Each leg post of a sideboard, an upright steel tube 40 × 10 mm with a 1 mm wall, needs a piece at its upper end that fastens it under a 15 mm wooden board. From the post's centre, with the 40 mm side running across the cabinet, the board has two pilots for 4 mm screws 38 mm towards the cabinet's middle, 12 and 36 mm in from the post towards the other post of that leg; the board ends 30 mm outward and 13.5 mm on the side away from that post, and an 8 mm screw head lies flush in it 22.5 mm outward and at least 58.5 mm in. Dragging the cabinet puts 12.5 N·m on the joint, tilting the post inward or outward. There are four such corners, two of them mirrored, so 80,000 pieces a year.

Tilting inward is the harder direction: the plate bears on its inner end and the screws hold it back. I let it run 35 mm past the screws, so they share 357 N, about 180 N each. That makes the plate 96 × 56 mm.

In 3 mm S235 steel, the section through the two 4.5 mm holes is 47 mm wide, with a modulus of 70.5 mm³. The stress is 177 N/mm² against a yield of 235.

The plate stands 3 mm proud of the tube on its two outer sides, a land for the weld bead, and stays inside the board's edges and clear of the screw head. A 4 mm hole over the tube's centre vents the hollow leg during welding and coating.

It is flat, with plain holes, so turning it over gives the mirrored corner. One blanking and piercing die makes all 80,000. Powder coating follows welding.

The model, in CadQuery:

```python
"""Leg tab."""

import cadquery as cq

CLEAR_D = 4.5
TUBE_W = 40
TUBE_H = 10
TAB_L, TAB_W, TAB_T, TAB_R, WELD_LAND = 96, 56, 3, 3, 3  # sized for 250 N sideways on one leg
TAB_HOLES, VENT_D = [(38, 12), (38, 36)], 4  # from the middle of the post
TAB_CENTRE = ((TAB_L - TUBE_W) / 2 - WELD_LAND, (TAB_W - TUBE_H) / 2 - WELD_LAND)

tab = (
    cq.Workplane("XY")
    .box(TAB_L, TAB_W, TAB_T)
    .edges("|Z")
    .fillet(TAB_R)
    .translate((*TAB_CENTRE, 0))
)
tab = tab.cut(
    cq.Workplane("XY")
    .pushPoints(TAB_HOLES)
    .circle(CLEAR_D / 2)
    .extrude(TAB_T, both=True)
)
tab = tab.cut(
    cq.Workplane("XY").circle(VENT_D / 2).extrude(TAB_T, both=True)  # vents the welded tubes
)

result = tab
```
